Please design the corner leg of a steel tower that carries high-voltage equipment outdoors. The tower measures 381 x 825 mm in plan. Heights count from the plinth. At the bottom, two frame members 6 mm thick meet at a right angle under the leg, with their upper edges level at 56 mm. At the top, two more meet in the same way, with their lower edges level at 687 mm. The leg joins both corners and may not project beyond the frames' outer faces. In the worst case it takes 2.5 kN downward, and 200 N sideways at its upper end, with no bracing. Rain must not collect in it, and all of it must be reachable for paint. We need 2,400 a year.

The leg has to fill a 631 mm gap between two right-angled corners, flush outside. Equal angle does that directly, since its two sides continue the frame members above and below. I take S235, 63 x 63 x 6 mm, sawn square to 631 mm. Square ends suffice because the edges at each end are level, and they leave a straight seam to weld.

The section is 720 mm², so 2.5 kN gives 3.5 MPa. With both ends held by the frames, the sideways load bends it by 200 N x 316 mm = 63 N m. Over a section modulus of 6,000 mm³ that is about 11 MPa. Strength is ample, and no bracing is needed.

An open section holds no water and can be painted on every face. It has no holes, so at 2,400 a year each leg is one cut from bar.

CAD program (build123d, mm):

```python
"""Leg, drawn lying along x with its outer corner on the axis. Its middle is x = 0, which stands 371.5 above the plinth; either end may be up."""

from math import dist
from build123d import *

CLEAR = {3: 3.4, 4: 4.5, 5: 5.5, 6: 6.6, 8: 9, 10: 11, 12: 13.5, 16: 17, 20: 22}
STAND_H = 750
LEG_ANGLE = 63
FLOOR_ANGLE = 56
ANGLE_T = 6
LEG_L = STAND_H - LEG_ANGLE - FLOOR_ANGLE
EARTH_Z = 36
BACK = (0, 1, 0)
STANDING = (Align.CENTER, Align.CENTER, Align.MIN)
CENTRE = [(0, 0)]


def boss(d, z0, z1, at=CENTRE, mode=Mode.ADD):
    with Locations(*[(x, y, z0) for x, y in at]):
        Cylinder(d / 2, z1 - z0, align=STANDING, mode=mode)


def bore(d, z0, z1, at=CENTRE):
    boss(d, z0, z1, at, Mode.SUBTRACT)


def drill(d, depth, way, *starts, mode=Mode.SUBTRACT):
    with Locations(*[Plane(origin=start, z_dir=way).location for start in starts]):
        Cylinder(d / 2, depth, align=STANDING, mode=mode)


def outline(points, plane=Plane.XY):
    """A closed outline; a third number rounds that corner."""
    with BuildSketch(plane) as sketch:
        Polygon(*[point[:2] for point in points], align=None)
        for radius in sorted({point[2] for point in points if len(point) > 2}):
            spots = [point[:2] for point in points if point[2:] == (radius,)]
            fillet([v for v in sketch.vertices() if any(dist((v.X, v.Y), spot) < 1e-4 for spot in spots)], radius)
    return sketch.sketch


size = LEG_ANGLE
length = LEG_L
mitred = False
flat_holes = ()
hole = 0
earth = False

with BuildPart() as bar:
    section = [(0, 0), (size, 0), (size, ANGLE_T), (ANGLE_T, ANGLE_T), (ANGLE_T, size), (0, size)]
    extrude(outline(section, Plane.YZ), length / 2, both=True)
    if mitred:
        extrude(outline([(-length / 2, 0), (length / 2, 0), (length / 2 - size, size), (size - length / 2, size)]), size, mode=Mode.INTERSECT)
    if flat_holes:
        bore(hole, 0, ANGLE_T, flat_holes)
    if earth:
        drill(CLEAR[12], ANGLE_T, BACK, (0, 0, EARTH_Z))

result = bar.part
```
